Each track of a small crawler runs on a frame that juts out from the chassis like a shelf. The part stiffens the corner above that shelf, once on each side of the machine, so 1,000 are needed a year.

Measured from the corner where the chassis plate's outer face meets the shelf's top:
- The chassis plate is upright, of 5 mm steel; the shelf is level, of 4 mm steel.
- A level plate, 60 mm wide and 4 mm thick, is fixed to the chassis plate and to this part's rear face. Its top lies 47 mm above the shelf.
- The track's upper run passes overhead, and its inner cones there stay more than 150 mm above the shelf.
- With all the weight on one track, the part passes a moment of 60 N m from shelf to chassis plate.
- Mud and wet grass collect here.

The moment lies in one upright plane, so a single flat plate on edge carries it. I laser-cut it from 4 mm S235, the same gauge as the shelf, and weld it along both edges.

The foot is 60 mm long, so the level plate is backed over its whole width. The outer edge goes straight up to that plate's top at 47 mm, then slopes back to the chassis plate and ends 107 mm up, well under the track's cones.

At the foot, 60 N m on 4 × 60² / 6 = 2,400 mm³ gives 25 MPa. At the chassis plate the 107 mm edge sees 8 MPa. The plate could be thinner for strength, but 4 mm welds well to its neighbours. The top ends in a 7 mm flat rather than a feather edge, which a weld would burn away. The outer corners are rounded.

The part in CadQuery (millimetres):

```python
"""Web."""

import cadquery as cq

PLATE = 4
RIB_WIDTH = 7
WEB_WIDTH = 60
WEB_KNEE = 195
SHELF_Z = 148

knee = WEB_KNEE - SHELF_Z
top = knee + WEB_WIDTH

web = (
    cq.Workplane("XZ")
    .polyline([(0, 0), (WEB_WIDTH, 0), (WEB_WIDTH, knee), (RIB_WIDTH, top), (0, top)])
    .close()
    .extrude(PLATE / 2, both=True)
    .edges(cq.selectors.NearestToPointSelector((WEB_WIDTH, 0, knee)))
    .fillet(5)
    .edges(cq.selectors.NearestToPointSelector((RIB_WIDTH, 0, top)))
    .fillet(3)
)

result = web
```
